This part closes the motor end of a robot's elbow joint and steadies the rotor. 120 a year.

Datum: end face of the motor's sleeve, on its axis; z into the motor, x toward the housing's neck. Angles run from x toward y.

- Sleeve: 100.04 mm bore, 120 outside, three M4 threads on a 110 circle, at 90, 210 and 330°.
- Bearing 20 × 32 × 7 mm, at z −2 to 5. The gear alone locates the shaft lengthwise, so the outer ring must slide. A wave washer, 1.6 mm high when fitted, presses it with 50 N.
- Windings begin at z = 2, 76 mm bore; the rotor at z = 8.
- Behind: a 3 N m brake with three M3 screws on a 62 circle, at 0, 120 and 240°, and a circuit board's three pillars with M3 studs on a 78 circle, at 60, 180 and 300°, both 5 mm long in the thread.
- The motor's lead, 5.3 mm thick and with its plug already on, leaves 45 mm from the axis, at 270°.
- Wires run past outside a radius of 61 mm.

Rotor and stator must share one axis, so the pilot that enters the sleeve and the bearing's seat are turned in one chucking from 6061-T6 bar.

The disc is 120 mm across and 5 mm thick, inside the wires' path. A 100 mm pilot stands 1.5 mm proud and ends 0.5 mm short of the windings. In the middle, a 40 mm boss rises to z = 5, through the windings' bore and 3 mm short of the rotor.

The seat is 32.02 mm, so the outer ring slides. It is 8.6 mm deep: 7 for the bearing and 1.6 for the washer, which pushes on a lip round the 26 mm hole.

Disc and pilot together give 6.5 mm for the M3 threads. The brake's 3 N m load each of its screws with only 3 / (3 × 0.031) = 32 N. An 8 mm slot, open at the rim, lets the lead be laid in sideways with its plug on.

CAD program (OpenSCAD, mm):

```openscad
// Large shield. z = 0 is the gear's seat; the end face of the motor's sleeve, the brief's datum, lies at z = -91. z points into the motor.

$fn = 96;
eps = 0.01;

CLEAR = 4.5;  // M4
TIGHT = 0.01; // the bearing's seat is wider than its outer ring by twice this, so that the ring slides

// frameless motor, end shield and brake
stator = 100;
seat = 120;
shield_z = -91;
brake_d = 70;

ROTOR_BEARING = [20, 32, 7];
WAVE_WASHER_T = 1.6;
SHIELD_T = 5;
SHIELD_BOSS = 5;
SHIELD_WAY = 8;
SPIGOT = 1.5;
TAP = 3;

back = shield_z - SHIELD_T;
front = shield_z + SPIGOT;
boss = shield_z + SHIELD_BOSS;
rotor_bearing_z = boss - ROTOR_BEARING[2];

module circle_of(d, count, start = 0) {
    for (k = [0 : count - 1])
        rotate(start + 360 * k / count) translate([d / 2, 0]) children();
}

module bore(d, z0, z1) {
    translate([0, 0, z0 - eps]) cylinder(d = d, h = z1 - z0 + 2 * eps);
}

// The bearing's outer ring slides in its seat against a wave washer: the reducer alone locates the shaft.
module shield_profile() {
    bearing_r = ROTOR_BEARING[1] / 2 + TIGHT;
    floor_z = rotor_bearing_z - WAVE_WASHER_T;
    rim = 0.3;
    edge = 0.4;
    polygon([
        [13, back],
        [seat / 2 - rim, back], [seat / 2, back + rim],
        [seat / 2, shield_z],
        [stator / 2, shield_z],
        [stator / 2, front - edge], [stator / 2 - edge, front],
        [20, front],
        [20, boss],
        [bearing_r + edge, boss], [bearing_r, boss - edge],
        [bearing_r, floor_z],
        [13, floor_z]
    ]);
}

// Open to the rim, so that the stator's lead is laid in with its plug on.
module shield_slot() {
    radius = 3.5;
    y0 = -seat / 2 - SHIELD_WAY;
    y1 = -(stator - 10) / 2 + SHIELD_WAY / 2;
    translate([0, 0, back - eps])
        linear_extrude(front - back + 2 * eps)
            offset(r = radius) offset(delta = -radius)
                translate([-SHIELD_WAY / 2, y0]) square([SHIELD_WAY, y1 - y0]);
}

module shield() {
    difference() {
        rotate_extrude($fn = 360) shield_profile();
        // shield screws
        circle_of((stator + seat) / 2, 3, 90) bore(CLEAR, back, shield_z);
        // brake screws
        circle_of(brake_d - 8, 3) bore(TAP, back, front);
        // board screws
        circle_of(78, 3, 60) bore(TAP, back, front);
        shield_slot();
    }
}

shield();
```
